A satellite antenna has to stand clear of a drone's hub, above its deck. Distances count from the hub's flat front face, at the middle and at floor level. The face has 4.5 mm holes 9 mm to either side, at heights of 12 and 64 mm. The antenna's plate lies level, with its underside 100 mm up. The antenna's centre is 80 mm out; two countersunk M4 holes in the plate lie 19 mm nearer and farther than that centre. Antenna and plate weigh 0.15 kg. A coax with an 8 mm socket runs down 23 mm to one side, so 19 mm is free there. The heads of the antenna's four M3 screws hang under the plate, 20 mm to either side and 14 mm nearer and farther than the antenna's centre, and leave 17 mm. Rotors shake the part at about 42 Hz, outdoors. 200 a year are to be made.

Strength hardly matters: 0.15 kg at 80 mm gives about 120 N mm. What matters is that the antenna doesn't sway, so the bracket is one solid piece with a deep arm, without joints to work loose.

It is milled from 6061 on its side, so one outline gives foot, arm, post and seat. The width of 28 mm stays clear of the coax and of the screw heads. The foot is 62 mm high and 6 mm thick, with four M4 threads, reached by screws from inside the hub. The arm is 30 mm deep. A 48 by 16 mm slot takes weight out of its middle, where it adds least stiffness.

The post, 22 mm thick, ends in a seat 50 mm long with the two M4 threads. A 16 mm bore, 44 mm deep, lightens it from above, and the antenna's plate covers it. Large radii, 34 mm outside and 12 mm inside, turn the arm into the post.

The part in CadQuery (millimetres):

```python
"""Antenna bracket, drawn on its side: x runs out from the hub's face, y up and z across.

y = 0 is the top of the seat, 100 above the hub's floor. The heights in the constants count
from the ground, with the hub's floor at 723; FRONT_Y and PUCK_Y count from the hub's centre.
"""

import cadquery as cq

PLATE_T = 3.04
BLEND = 4.5
FRONT_Y = 218
PUCK_Y = 298
PUCK_Z = 826
SEAT_SCREWS, MAST_HOLLOW = (-19, 19), (16, 44)  # countersunk under the antenna; the post between them is bored
MAST_W, MAST_T, MAST_FOOT, MAST_ARM, MAST_POST, MAST_BEND, MAST_SEAT = 28, 6, (730, 792), (746, 776), 22, 34, (50, 6)
SEAT_Z = PUCK_Z - PLATE_T
MAST_SCREWS = [(x * 9, z) for x in (-1, 1) for z in (735, 787)]


def corners(body, *points):
    return body.newObject(
        [body.edges(cq.selectors.NearestToPointSelector((x, z - SEAT_Z, 0))).val() for x, z in points]
    )


reach, top = PUCK_Y - FRONT_Y, SEAT_Z - MAST_SEAT[1]
knee, elbow = (reach + MAST_POST / 2, MAST_ARM[0]), (reach - MAST_POST / 2, MAST_ARM[1])
necks = [(MAST_T, MAST_ARM[0]), (MAST_T, MAST_ARM[1]), (reach + MAST_POST / 2, top), (reach - MAST_POST / 2, top)]
side_view = [(0, MAST_FOOT[0]), (MAST_T, MAST_FOOT[0]), necks[0], knee, necks[2], (reach + MAST_SEAT[0] / 2, top), (reach + MAST_SEAT[0] / 2, SEAT_Z),
             (reach - MAST_SEAT[0] / 2, SEAT_Z), (reach - MAST_SEAT[0] / 2, top), necks[3], elbow, necks[1], (MAST_T, MAST_FOOT[1]), (0, MAST_FOOT[1])]

bracket = (
    cq.Workplane("XY", origin=(0, -SEAT_Z, 0))
    .polyline(side_view)
    .close()
    .pushPoints([(reach / 2 - 2, sum(MAST_ARM) / 2)])
    .slot2D(48, 16)
    .extrude(MAST_W / 2, both=True)
)
bracket = corners(bracket, knee).fillet(MAST_BEND)
bracket = corners(bracket, elbow).fillet(12)
bracket = corners(bracket, *necks).fillet(BLEND)

mast_screws = (
    cq.Workplane("YZ")
    .pushPoints([(z - SEAT_Z, x) for x, z in MAST_SCREWS])
    .circle(4 / 2)
    .extrude(MAST_T + 2)
)
seat_screws = (
    cq.Workplane("XZ")
    .pushPoints([(reach + x, 0) for x in SEAT_SCREWS])
    .circle(4 / 2)
    .extrude(MAST_SEAT[1])
)
hollow = cq.Workplane("XZ").center(reach, 0).circle(MAST_HOLLOW[0] / 2).extrude(MAST_HOLLOW[1])

result = bracket.cut(mast_screws).cut(seat_screws).cut(hollow)
```
